Inside a screwed plastic case, a ring-shaped coil of 1.5 kg must be held without rattling between two flat floors, at four places on each. The gap from floor to coil is 5.9 mm, and the places lie on the coil's long limbs, 49.6 mm above and below its centre and 22.5 mm to either side of it. Ribs 4.7 mm high leave 33 mm free along the limb at each place. The coil's surface may reach 125 °C for long periods, and 80,000 pads are used a year.

The pad has to push back over years of heat and take up the spread in coil thickness, so I use a soft silicone foam. An 8 mm sheet squeezed into 5.9 mm is compressed by 26%, which leaves spring in it both ways.

At 28 × 16 mm it sits between the ribs with about 2.5 mm to spare at each end. The corners have a 1 mm radius.

It is a flat shape in stock thickness, so a steel-rule die cuts it from self-adhesive sheet. The adhesive keeps it in place while the coil is laid in.

The part in build123d (millimetres):

```python
"""Coil pad."""

from build123d import *

PAD_L, PAD_W, PAD_R, PAD_T = 28, 16, 1, 8

# Drawn as cut; in the shut case the coil squeezes it by 26%
with BuildPart() as pad:
    with BuildSketch():
        RectangleRounded(PAD_L, PAD_W, PAD_R)
    extrude(amount=PAD_T)

result = pad.part
```
